A person pushes a stopped drilling robot by two tubular steel handles on its tower. Each handle ends in two feet, and the foot is your part; we need 240 a year.

The handle's tube is 19.05 mm in diameter. It leaves the wall square, then bends away to one side with its middle 60 mm out. The wall is 1.9 mm aluminium sheet with a steel plate behind it. That plate holds two M5 threads for each foot, 36 mm apart, centred on the tube and on a line square to the handle's run.

Pushing up a ramp takes about 230 N on one handle, shared by its two feet, roughly along the line of the threads. The screws must be reachable with the handle in place. Expect rain, dust and gloves.

At 115 N a foot and 60 mm out, the push makes 6.9 N·m. Over screws 36 mm apart that is about 190 N of pull, little for M5. The foot mainly has to spread the load on thin aluminium and give the weld something to hold.

- It is a disc of S235, 56 mm across and 4.76 mm thick, laser-cut. The disc reaches 10 mm past each screw's middle.
- The centre hole is 19.3 mm, so the tube enters with about 0.1 mm a side. In a disc this thin that still lets it lean by about 3°, so for welding both feet of a handle are screwed to a flat plate, with threads placed as in the wall, and the handle is clamped square to that plate.
- Two 5.5 mm holes lie 18 mm either side of the middle. A 9.5 mm screw head then leaves 3.7 mm to the tube, which is room for a small fillet weld.
- The handle bends away square to the screws' line, so a key reaches both heads.
- Foot and handle are powder coated together after welding. A round foot has no wrong way round, except for its two holes, and the welding plate sets those.

The model, in CadQuery:

```python
"""Handle foot."""

import cadquery as cq

T5 = 4.76
CLEAR = {3: 3.4, 4: 4.5, 5: 5.5, 6: 6.6, 8: 9, 10: 11}
HANDLE_D = 19.05
HANDLE_FOOT = 56

FOOT_SCREWS = [(0, v) for v in (-18, 18)]

foot = (
    cq.Workplane("XY")
    .circle(HANDLE_FOOT / 2)
    .circle((HANDLE_D + 0.25) / 2)
    .extrude(T5)
    .cut(cq.Workplane("XY").pushPoints(FOOT_SCREWS).circle(CLEAR[5] / 2).extrude(T5))
)

result = foot
```
